Design the drum side that joins a winch's gear to its hub and keeps the strap off the teeth. The hub is a tube of 18 mm outside diameter. The gear ring lies flat on this part's outer face: 115 mm over the teeth, 66 mm bore, 4 mm thick, with six 4 mm rivets on a 42 mm radius. A pinion 34.4 mm across turns 69.4 mm from the hub's axis, and its near face reaches 1.25 mm past the ring's seat towards the strap. A 6 mm strap pin passes through 17 mm from the axis, 75.1° round from one rivet, anticlockwise seen from the gear. The strap rolls up to a radius of about 46 mm. Torque reaches 94 Nm at overload. Outdoor use; 50,000 a year.

The trouble is at the rim. The disc must be larger than the strap roll, yet the pinion's teeth reach in to 69.4 - 17.2 = 52.2 mm from the axis and stand 1.25 mm past the gear's seat. A flat disc that stopped safely short of them would leave the gear's tooth roots, at 51.6 mm, open to the strap, and a wider one would foul them. So the rim steps 3 mm towards the strap at 45°, starting just outside the rivets, and passes the pinion with 1.75 mm to spare. The step also stiffens the edge.

The part is pressed from 1.5 mm S355MC, 110 mm across, so it covers the gear's tooth roots. The middle stays flat to a radius of nearly 46 mm, which seats the ring and the rivet heads.

The torque puts 94 Nm / (6 × 42 mm) = 373 N on each rivet. The rivets also hold the ring against the tooth force itself, 94 Nm / 51.7 mm (the gear's base radius) = 1,820 N, or 303 N each. Where the two line up, a rivet carries 676 N, only 54 MPa in shear. The disc is welded to the hub and plated before the hardened gear is riveted on, so the gear never sees welding heat.

The part in CadQuery (millimetres):

```python
"""Gear flange. z = 0 is the flat middle's strap-side face; the gear ring's seat is at z = 1.5."""

from math import cos, pi, radians, sin, tan
import cadquery as cq

PINION_TEETH = 10
GEAR_TEETH = 40
RATIO = GEAR_TEETH / PINION_TEETH
MESH_ANGLE = 9.5
PINION_TURN = -14
RIVETS = 6
RIVET_R = 42
RIVET_HOLE = 4.1
FLANGE_T, FORM_R = 1.5, 1.5
PLAIN_TURN = 50
GEAR_FLANGE_D = 110
GEAR_DISH_R = 46.5
GEAR_DISH = 3
HUB_D = 18
ANCHOR_HOLE = 6.4
ANCHOR_R = 17
ANCHOR_TURN = PLAIN_TURN + 225
RUN = 0.1


def polar(r, angle):
    return r * cos(radians(angle)), r * sin(radians(angle))


def bends(body, *radii):
    """The round edges of the given radii."""
    return body.edges("%CIRCLE").filter(lambda e: any(abs(e.radius() - r) < 0.01 for r in radii))


GEAR_TURN = MESH_ANGLE + 180 + 180 / GEAR_TEETH - (PINION_TURN - MESH_ANGLE) / RATIO

# The wall slopes at 45 degrees
inner_foot = (GEAR_DISH_R, 0)
inner_crest = (GEAR_DISH_R + GEAR_DISH, -GEAR_DISH)
outer_foot = (GEAR_DISH_R + FLANGE_T * tan(pi / 8), FLANGE_T)
outer_crest = (outer_foot[0] + GEAR_DISH, FLANGE_T - GEAR_DISH)

flange = (
    cq.Workplane("XZ")
    .polyline([
        (0, 0), inner_foot, inner_crest, (GEAR_FLANGE_D / 2, -GEAR_DISH),
        (GEAR_FLANGE_D / 2, FLANGE_T - GEAR_DISH), outer_crest, outer_foot, (0, FLANGE_T),
    ])
    .close()
    .revolve(360, (0, 0), (0, 1))
)
flange = bends(flange, inner_foot[0], outer_crest[0]).fillet(FORM_R)
flange = bends(flange, inner_crest[0], outer_foot[0]).fillet(FORM_R + FLANGE_T)

result = (
    flange.copyWorkplane(cq.Workplane("XY", origin=(0, 0, FLANGE_T)))
    .pushPoints([(0, 0)])
    .hole(HUB_D + RUN)
    .pushPoints([polar(ANCHOR_R, ANCHOR_TURN - GEAR_TURN)])
    .hole(ANCHOR_HOLE)
    .pushPoints([polar(RIVET_R, k * 360 / RIVETS) for k in range(RIVETS)])
    .hole(RIVET_HOLE)
)
```
